We need the front window of a toy robot's face: black when unlit, clear enough for green lamps behind it. 100,000 a year.

Datum: x from the centre plane, z from the table, in mm. The shell's skin has elliptical level sections, 0.93 as deep as wide, with half widths (x/z) 43.5/26.5, 45/38, 44.2/50, 40.5/62, 32.5/74.8, 21.3/85.7.

Half outline of its opening: 0/76.4, 3/76.4, 5.4/76.5, 6.8/77.2, 8.3/78.9, 10.3/79.8, 12.6/79.2, 16.8/76.8, 20.6/73.5, 24.3/69, 27.5/63.4, 29.9/57.4, 31.1/52.2, 31.3/48.5, 30.8/44.6, 29.2/40.9, 26.9/38.1, 23.4/36, 17.4/34.2, 8.9/33, 0/32.6.

Behind a 1 mm lip, a rebate runs 1.55 mm past the opening, but straight across above the top notch, where its edge is at z = 81.3. A mask backs you 2.12 mm under the skin. Key sleeves, 11 across, stand at 0/27 and ±13.2/27.6. A microphone listens at 0/38 through a 7.6 × 4.8 membrane stuck to your back. Expect splashes, falls and 50 N pushes.

The window has to survive falls and still pass light, so it is moulded in smoked polycarbonate, which is far tougher than acrylic. The tool is polished.

The middle follows the skin, stands 0.1 mm proud and is 2.2 mm thick. It has 0.15 mm of gap to the opening and a 0.4 mm rounded edge. Round it runs a flange about 1.06 mm thick that reaches 1.4 mm past the opening, behind the lip. It can't be pulled out forward, and a bead of glue in the rebate seals it everywhere but at the key sleeves. A 50 N push goes into the mask, 0.02 mm behind.

The flange is cut back in 12 mm circles round the three key sleeves. These reach past the opening's edge: for about 4 mm at the middle sleeve, and less at the outer two, no flange is left behind the lip. There the glue must also fill the 0.15 mm gap along the window's edge, or splashes get in. A slot of 5 × 2.2 mm lets sound in and leaves the membrane 1.3 mm to stick to all round.

The gate sits on a side flat, 0.4 mm deep in the flange's edge. Its stub stays out of the fit and is hidden by the shell.

The model, in build123d:

```python
"""Visor."""

import math
from functools import cache
from build123d import *

DRAFT = 0.6
PROFILE = [(5, 5.1), (12, 5.6), (18, 6.8), (24, 8.7), (29.5, 11.2), (35, 14.8), (40.3, 20.1), (43.5, 26.5), (45, 38), (44.2, 50), (40.5, 62), (32.5, 74.8), (21.3, 85.7), (12.8, 89.2), (5, 90.3)]
WIDTH, HEIGHT = 90, 100
DEPTH = 84
WINDOW = [(0, 76.4), (3, 76.4), (5.4, 76.5), (6.8, 77.2), (8.3, 78.9), (10.3, 79.8), (12.6, 79.2), (16.8, 76.8), (20.6, 73.5), (24.3, 69), (27.5, 63.4), (29.9, 57.4), (31.1, 52.2), (31.3, 48.5), (30.8, 44.6), (29.2, 40.9), (26.9, 38.1), (23.4, 36), (17.4, 34.2), (8.9, 33), (0, 32.6)]
VISOR_RIM = [(0, 79.8), (6, 79.9), *WINDOW[5:]]
VISOR_LAP, VISOR_GAP, VISOR_EDGE, REBATE = 1.4, 0.15, 0.4, 1
GATE_FLAT = 0.4  # sinks a gate's stub under an edge that fits
VISOR_IN = 2.1
SLOT_Z, SLOT_L, SLOT_H = 38, 5, 2.2
KEY_PITCH = 13.2
KEY_Z = 27.6
KEY_DROP = 0.6
KEYS = [(-KEY_PITCH, KEY_Z), (0, KEY_Z - KEY_DROP), (KEY_PITCH, KEY_Z)]
SLEEVE_D = 11


def front(y=0.0):
    """The plane across the robot at y, as seen from the front: x to the right, z up."""
    return Plane.XZ.offset(-y)


def lean(length, draft=DRAFT):
    return abs(length) * math.tan(math.radians(draft))


def block(x0, x1, y0, y1, z0, z1):
    return Solid.make_box(abs(x1 - x0), abs(y1 - y0), abs(z1 - z0), Plane((min(x0, x1), min(y0, y1), min(z0, z1))))


def peg(tip, root, d, draft=DRAFT):
    """A boss or hole that is d across at its tip and widens by the draft toward its root."""
    way = Vector(root) - Vector(tip)
    plane = Plane(tip, z_dir=way)
    return Solid.make_cone(d / 2, d / 2 + lean(way.length, draft), way.length, plane) if draft else Solid.make_cylinder(d / 2, way.length, plane)


def peg_y(at, tip, root, d, draft=DRAFT):
    return peg((at[0], tip, at[1]), (at[0], root, at[1]), d, draft)


def prism(face, y0=-60.0, y1=0.0):
    """A front view outline drawn out along y."""
    return Solid.extrude(front(y0) * face, (0, y1 - y0, 0))


def stadium(length, width, at=(0, 0), angle=0):
    with BuildSketch() as s:
        with Locations(at):
            SlotOverall(length, width, rotation=angle)
    return s.face()


def grown(points, off):
    """The points of a smooth anticlockwise outline, moved outward by off."""
    curve = Edge.make_spline(points)
    ways = [curve.tangent_at(Vector(p)) for p in points]
    return [(x + off * t.Y, z - off * t.X) for (x, z), t in zip(points, ways)]


@cache
def egg(off=0.0, seam=90):
    """The body, off outside its skin: lofted through level ellipses, a little flatter than they are wide."""
    line, flat = Edge.make_spline(grown(PROFILE, off)), (DEPTH / 2 + off) / (WIDTH / 2 + off)
    turns = [math.radians(seam + angle) for angle in range(0, 360, 15)]
    ellipse = lambda r, z: Edge.make_spline([(r * math.cos(a), r * flat * math.sin(a), z) for a in turns], periodic=True, parameters=list(range(len(turns) + 1)))
    return Solid.make_loft([Wire([ellipse(p.X, p.Y)]) for p in (line @ (k / 24) for k in range(25))])


def symmetric(half, off=0.0):
    """A smooth outline from its right half, top to bottom, grown by off."""
    right = grown(half[::-1], off)
    right = [(0, half[-1][1] - off), *right[1:-1], (0, half[0][1] + off)]
    left = [(-x, z) for x, z in reversed(right)]
    return Face(Wire([Edge.make_spline(right, [(1, 0), (-1, 0)]), Edge.make_spline(left, [(-1, 0), (1, 0)])]))


def key_clearance():
    """What the visor's flange and the mask leave free for the keys' sleeves."""
    return [peg_y(at, -50, -20, SLEEVE_D + 1, 0) for at in KEYS]


def slot(grow=0.0):
    return prism(stadium(SLOT_L + grow, SLOT_H + grow, (0, SLOT_Z)))


with BuildPart() as flange:
    add(prism(symmetric(VISOR_RIM, VISOR_LAP)) & egg(-REBATE - 0.04))
    add(key_clearance(), mode=Mode.SUBTRACT)
    add(block(max(x for x, _ in VISOR_RIM) + VISOR_LAP - GATE_FLAT, WIDTH, -60, 0, 0, HEIGHT), mode=Mode.SUBTRACT)  # flat for the gate
with BuildPart() as p:
    add(prism(symmetric(WINDOW, -VISOR_GAP)) & egg(0.1))
    fillet(p.faces().sort_by(Axis.Y)[0].edges(), VISOR_EDGE)
    add(flange.part)
    add([egg(-VISOR_IN), slot()], mode=Mode.SUBTRACT)

result = p.part
```
